Two stub shafts enter a robot's elbow from opposite sides, and a screw through the middle pulls them together so that the fork round them cannot spread. Design what they are pulled against. Its length decides how hard the elbow's bearings are preloaded, so the fitter must be able to trim it to 0.05 mm.

The shafts' inner ends lie 70 mm either side of the elbow's centre. Each has a flat-bottomed recess, 36.4 mm across and 6 mm deep. The screw is M20, class 12.9, and may pull about 190 kN. Between the recesses the part passes through two bearing shields, which turn with the forearm and are already in place when it is slid in from the side. Their holes are 37 mm across, so nothing may stand out beyond that diameter. It doesn't move. Yearly need: 300.

This is a strut under 190 kN, so I start from its section. A tube of 36 mm with a 7 mm wall fits the recesses with 0.4 mm of play, and clears the shields by 0.5 mm and the M20 screw by 1 mm all round. Its area is 638 mm², so the stress is 298 MPa. Mild steel would yield. 42CrMo4 has a good margin.

The recess floors are 140 + 2 × 6 = 152 mm apart, and that is the nominal length. Drawn tube is simply sawn, and both ends are then ground square to the measured length. Plain ends make that trimming easy, and the recesses centre the tube, so it needs no shoulder or thread.

One thing to watch: under full pull the tube shortens by 298 / 206,000 × 152 = 0.22 mm. That is more than the 0.05 mm being set, so the grinding length must allow for it.

The part in FreeCAD (millimetres):

```python
"""Elbow spacer. It stands along Z with one end on z = 0; the elbow's centre is at z = 76."""

import FreeCAD as App
import Part
from FreeCAD import Vector

ELBOW_BEARING = (90, 140, 32, 24, 13)  # bore, od, width, cup, seal
PRONG_OUT = 175
ELBOW_HUB = (115, 210, 45)
CONE_SUNK = 15  # from a hub's face to the back of its bearing cone
SPACER_D = 36
SPACER_SUNK = 6


def round_tube(size, long):
    outside = Part.makeCylinder(size[0] / 2, long)
    bore = Part.makeCylinder(size[0] / 2 - size[1], long)
    return outside.cut(bore)


ELBOW_SHANK = PRONG_OUT - ELBOW_HUB[0] + CONE_SUNK
tip = -ELBOW_SHANK - ELBOW_BEARING[2] + 2
SPACER_LONG = 2 * (PRONG_OUT + tip + SPACER_SUNK)
SPACER_TUBE = (SPACER_D, 7)

result = round_tube(SPACER_TUBE, SPACER_LONG)
Part.show(result)
```
